- This plate is the backbone of a small walking robot. Origin at its middle, x to the left, y to the back, mm.
- Below: four M3 posts at x ±26.5, y ±32, and a battery holder 40 wide and 76 long, centred, on M3 screws at x ±9.7, y 0. Its feet keep it 1.6 off the plate.
- Above: a circuit board 57 wide on M3 posts at (±25.5, -20), (25.5, 13) and (-23, 27).
- Front: a 3 mm face plate stands across it, centred on y -36, with two tabs 7 wide at x ±12 and an M3 screw between them, whose head, 1.2 high, lies under the plate.
- Two servo leads a side, with plugs 2.5 x 7.6, pass up beside the holder; the battery lead joins them on the right.
- It carries about 160 g.
- Pupils look through it at the wiring. Indoor use.
- 2,000 a year, with no money for moulds.

The load is only 1.6 N, so the hole pattern shapes this plate, not strength. It must be see-through and need no mould: laser-cut 3 mm acrylic.

The four post holes lie 41.5 mm from the middle. A 90 mm disc leaves 1.9 mm of rim outside them, which is thin but takes only a clamped screw. The front is cut flat at y -41, 3.3 mm ahead of the face's slots. Those slots are 7.3 x 3.3 mm, so that sheet a little over 3 mm thick still enters.

For the leads I cut a 14 mm hole on each side at x 28. It begins 1 mm outside the holder, and a 7.6 mm plug passes with the other leads already in place. A 4.5 mm slot runs outward from each hole and stops 3 mm short of the rim, so the edge stays closed. All M3 holes are 3.2 mm.

The model, in CadQuery:

```python
"""Upper deck."""

import math

import cadquery as cq

T = 3
TAB_PLAY = 0.3  # takes sheet up to 3.3; the screw between the tabs clamps the play out
M3_HOLE = 3.2
DECK_D = 90
UPPER_FLAT = 41
KEYHOLE_X, KEYHOLE_Y, KEYHOLE_D, KEYHOLE_SLOT, KEYHOLE_END = 28, -1, 14, 4.5, 42
POST_PITCH = (53, 64)
FACE_Y = -36
FACE_TAB, FACE_TAB_PITCH = 7, 24
CELL_PITCH = 19.4
SHIELD_HOLES = [(-25.5, -20), (25.5, -20), (25.5, 13), (-23, 27)]
SIDES = (1, -1)


def tab_seat(x, y, tab, pitch):
    """Two slots for a plate's tabs, and the hole for its screw."""
    return (
        cq.Workplane("XY", origin=(x, y, 0))
        .circle(M3_HOLE / 2)
        .pushPoints([(-pitch / 2, 0), (pitch / 2, 0)])
        .rect(tab + TAB_PLAY, T + TAB_PLAY)
        .extrude(T)
    )


flat_x = math.sqrt((DECK_D / 2) ** 2 - UPPER_FLAT**2)

deck = (
    cq.Workplane("XY")
    .moveTo(-flat_x, -UPPER_FLAT)
    .threePointArc((0, DECK_D / 2), (flat_x, -UPPER_FLAT))
    .close()
    .extrude(T)
    # ways for the leads
    .pushPoints([(side * KEYHOLE_X, KEYHOLE_Y) for side in SIDES])
    .circle(KEYHOLE_D / 2)
    .cutThruAll()
    .pushPoints([(side * (KEYHOLE_X + KEYHOLE_END) / 2, KEYHOLE_Y) for side in SIDES])
    .slot2D(KEYHOLE_END - KEYHOLE_X, KEYHOLE_SLOT)
    .cutThruAll()
    .rarray(*POST_PITCH, 2, 2)
    .circle(M3_HOLE / 2)
    .cutThruAll()
    .pushPoints([(side * CELL_PITCH / 2, 0) for side in SIDES])
    .circle(M3_HOLE / 2)
    .cutThruAll()
    .pushPoints(SHIELD_HOLES)
    .circle(M3_HOLE / 2)
    .cutThruAll()
    .cut(tab_seat(0, FACE_Y, FACE_TAB, FACE_TAB_PITCH))
)

result = deck
```
